- Carries three slotted photo sensors along a linear module's flank and hides their leads. 300 a year.
- mm; x from the flank, y from the rail's drive end, z from the module's underside.
- Threads in the flank: M4 at z 46, y 26.5, 527.5 and 1028.5.
- Sensors: 13.6 wide, feet at z 50, centred at x 10, each on two M3 screws 7 apart across the rail. Beams at about y 28, 50 and 931, each adjustable along the rail.
- Their nut plates, 13.4 wide, 14 long, 3 thick, must slide past the fixing screws and stay in when a sensor is off.
- Three 3 mm leads run to the drive end and drop out at y 25, through an oval grommet for a 24 × 13 hole in a 2 mm wall.
- Room: up to x 30, y 0 to 1055, z 29 upward. A flag passes above z 59.
- Indoors, dusty; no load but the sensors.

Sensors that can stand anywhere along a metre call for a constant section, so the rail is extruded in 6063-T6, sawn to 1,055 mm and anodised. Its holes are cut on a router.

The channel is 20 mm wide, from z 30 to 54. The sensors sit on two 2 mm lips with a 10.4 mm gap. Below the lips a 14 × 3.3 mm track holds the nut plates: too narrow for them to turn, and with ledges that carry them when the screws are out. The leads lie on the floor beneath. The side walls rise 4 mm above the lips and shield the sensors' feet.

The fixing screws are countersunk flush into the 3 mm back wall, so the nuts slide past. A driver reaches them through 10.5 mm holes in the front wall; the 14 mm long nut plates bridge these. An oval hole in the 2 mm floor takes the grommet.

The part in CadQuery (millimetres):

```python
"""Sensor rail.

x = 0 is the channel's middle, 10 mm from the flank; y = 0 is half the rail's length, 527.5 mm from its drive end; z is the brief's.
TRACK_Y and LEAD_HOLE_Y count from the module's drive end face, which lies 87 mm before the rail's drive end.
"""

import cadquery as cq

LENGTH = 1154
PLATE = 12
CLEAR = {3: 3.4, 4: 4.5, 5: 5.5}
CSK_RATIO = 2.24                            # ISO 10642 head over thread diameter
WALL = 2.5
HIGH_SLOT_Z = 46
TRACK_W, TRACK_L, TRACK_SLOT, TRACK_SCREW_PITCH, TRACK_ACCESS_D = 20, 1055, 10.4, 501, 10.5
TRACK_Y = LENGTH - PLATE - TRACK_L / 2
TRACK_Z, TRACK_TOP_Z, TRACK_SEAT_Z, TRACK_LIP = 30, 54, 50, 2
TRACK_NUT_W, TRACK_NUT_H, TRACK_LEDGE, TRACK_RIB_Z = 14, 3.3, 1.5, 41   # the nuts' slot
TRACK_WALL = (TRACK_W - TRACK_NUT_W) / 2
LEAD_HOLE_Y, LEAD_HOLE_L, LEAD_HOLE_W = 112, 24, 13
TRACK_SCREWS = [k * TRACK_SCREW_PITCH for k in (-1, 0, 1)]


def mirrored(points):
    """A whole outline from the points of its right half, bottom to top."""
    return [*points, *[(-x, z) for x, z in reversed(points) if x]]


def track_section():
    """A channel: the sensors sit on its lips, their nuts slide between lips and ledges, and their leads lie on its floor."""
    inside, slot, nut = TRACK_W / 2 - WALL, TRACK_SLOT / 2, TRACK_NUT_W / 2
    lip = TRACK_SEAT_Z - TRACK_LIP
    ledge = lip - TRACK_NUT_H
    outline = mirrored([(TRACK_W / 2, TRACK_Z), (TRACK_W / 2, TRACK_TOP_Z), (inside, TRACK_TOP_Z), (inside, TRACK_SEAT_Z), (slot, TRACK_SEAT_Z), (slot, lip),
                        (nut, lip), (nut, ledge), (slot, ledge), (slot, ledge - TRACK_LEDGE), (nut, ledge - TRACK_LEDGE), (nut, TRACK_RIB_Z),
                        (inside, TRACK_RIB_Z - TRACK_LEDGE), (inside, TRACK_Z + TRACK_LIP)])
    return (
        cq.Sketch()
        .polygon([*outline, outline[0]])
        .vertices()
        .filter(lambda v: not ledge - 0.1 < v.Center().y < lip + 0.1)
        .fillet(0.4)
        .reset()
    )


track = cq.Workplane("XZ").placeSketch(track_section()).extrude(TRACK_L / 2, both=True)

# Its screws lie flush in the back wall, so that the nuts pass them
screws = [(y, 0) for y in TRACK_SCREWS]
track = (
    track
    .copyWorkplane(cq.Workplane("YZ", origin=(TRACK_W / 2, 0, HIGH_SLOT_Z)))
    .pushPoints(screws)
    .hole(TRACK_ACCESS_D, TRACK_W - TRACK_WALL)
    .copyWorkplane(cq.Workplane("YZ", origin=(TRACK_WALL - TRACK_W / 2, 0, HIGH_SLOT_Z)))
    .pushPoints(screws)
    .cskHole(CLEAR[4], CSK_RATIO * 4, 90)
)

lead_hole = (
    cq.Workplane("XY", origin=(0, LEAD_HOLE_Y - TRACK_Y, TRACK_Z))
    .slot2D(LEAD_HOLE_L, LEAD_HOLE_W, 90)
    .extrude(TRACK_LIP)
)

result = track.cut(lead_hole)
```
